- The body of a 400 W servo motor, between two round end pieces 83 mm across. Datum: its lower face; the upper end piece sits at z = 95.
- Stator: 64 mm outside, stack from z = 23 to 73, bonded in. End windings, 58 mm across, stand out 13 mm at each end.
- Lower end piece: 61.96 mm spigot, 3 mm long; two M4 threads at radius 36.75 on the x axis.
- Upper end piece: 63.96 mm spigot, 3 mm long; two M4 bolts at radius 36.75 on the y axis, reaching 8 mm down.
- The upper piece must come off without loosening the lower joint.
- 2.5 N m peak torque; the winding's heat leaves through the wall. Splashing water.
- 400 a year.

Separate joints mean two sets of bolts in one wall. The lower pair runs the tube's whole length through 4.5 mm holes. Drilled, they would be 21 diameters deep; extruded as ports, they come with the bar, which is then sawn, bored and painted. 6063 extrudes well and carries the winding's heat.

The wall is 9.5 mm thick at the top because the lower bolts' heads are sunk in it. A 7.5 mm counterbore leaves 1 mm on each side. It is 5 mm deep, so the 4 mm heads lie below the upper joint. The upper pair gets M4 threads 10 mm deep.

The bore is 62 mm up to z = 23 and 64.04 mm above. The step sets the stator's height as it slides in from the top, with 0.04 mm for the adhesive. The lower winding still has 2 mm to the smaller bore. The two bore sizes also centre the end pieces.

Dry, neither joint keeps splashing water out, as the spigots have play. Both end faces get liquid sealant at assembly, all the way round and on both the inner and the outer side of every bolt hole, as water also creeps in under the upper bolts' heads.

The model, in CadQuery:

```python
"""Steering tube."""

from math import cos, radians, sin, tan
import cadquery as cq


def polar(radius, angle):
    return radius * cos(radians(angle)), radius * sin(radians(angle))


def circle_of(count, radius, first=0):
    return [polar(radius, first + k * 360 / count) for k in range(count)]


PITCH = {3: 0.5, 4: 0.7, 5: 0.8, 6: 1, 8: 1.25, 10: 1.5, 12: 1.75, 14: 2}
TAP_DRILL = {3: 2.5, 4: 3.3, 5: 4.2, 6: 5, 8: 6.8, 10: 8.5, 12: 10.2, 14: 12}
CLEAR = {3: 3.4, 4: 4.5, 5: 5.5, 6: 6.6, 8: 9, 14: 15}
COUNTERBORE = {3: 6, 4: 7.5, 8: 14}
BOND = 0.04
LEAD = 0.5
WHEEL_D = 230
AXLE_Z = WHEEL_D / 2
HEAD_TOP = 154
LID_Z = AXLE_Z + HEAD_TOP
LID_T = 9.5
RING_W = 14.5
RING_Z = LID_Z + LID_T
SLEW_Z = RING_Z + RING_W
SLEW_H = 28
GUARD_T = 1
CARRIER_Z = SLEW_Z + SLEW_H + GUARD_T
EAR_T = 14
GEARHEAD_Z = CARRIER_Z + EAR_T
GEARHEAD_H = 61
SERVO_Z = GEARHEAD_Z + GEARHEAD_H
SERVO_D = 83
FRONT_H = 16
TUBE_L = 95
TUBE_Z = SERVO_Z + FRONT_H
TUBE_BORE = 62
SERVO_STATOR = (64, 35, 50, 13)
SERVO_STATOR_Z = 436
SERVO_TIES = circle_of(2, 36.75)
SERVO_TIE_SINK = 5
BAND_TIES = circle_of(2, 36.75, 90)
SERVO_THREAD = 10


def drill_point(d):
    return d / 2 / tan(radians(59))


def drilled_depth(size, depth):
    """How deep the full diameter of a tap drill goes under a thread of that depth."""
    return depth + 3 * PITCH[size]


def tapped(size, depth):
    """A blind tapped hole, downward from z = 0."""
    core, floor = TAP_DRILL[size], drilled_depth(size, depth)
    return (
        cq.Workplane("XZ")
        .polyline([
            (0, 1), (size / 2, 1), (size / 2, -depth), (core / 2, -depth),
            (core / 2, -floor), (0, -floor - drill_point(core)),
        ])
        .close()
        .revolve(360, (0, 0), (0, 1))
    )


tube = (
    cq.Workplane("XY")
    .circle(SERVO_D / 2)
    .extrude(TUBE_L)
    .faces(">Z").workplane()
    .cboreHole(TUBE_BORE, SERVO_STATOR[0] + BOND, TUBE_L - (SERVO_STATOR_Z - TUBE_Z))
    .faces("<Z").edges(cq.selectors.RadiusNthSelector(0)).chamfer(LEAD)
    .faces(">Z").edges(cq.selectors.RadiusNthSelector(0)).chamfer(LEAD)
)

tube = (
    tube.copyWorkplane(cq.Workplane("XY", origin=(0, 0, TUBE_L)))
    .pushPoints(SERVO_TIES)
    .cboreHole(CLEAR[4], COUNTERBORE[4], SERVO_TIE_SINK)
)

for x, y in BAND_TIES:
    tube = tube.cut(tapped(4, SERVO_THREAD).translate((x, y, TUBE_L)))

result = tube
```
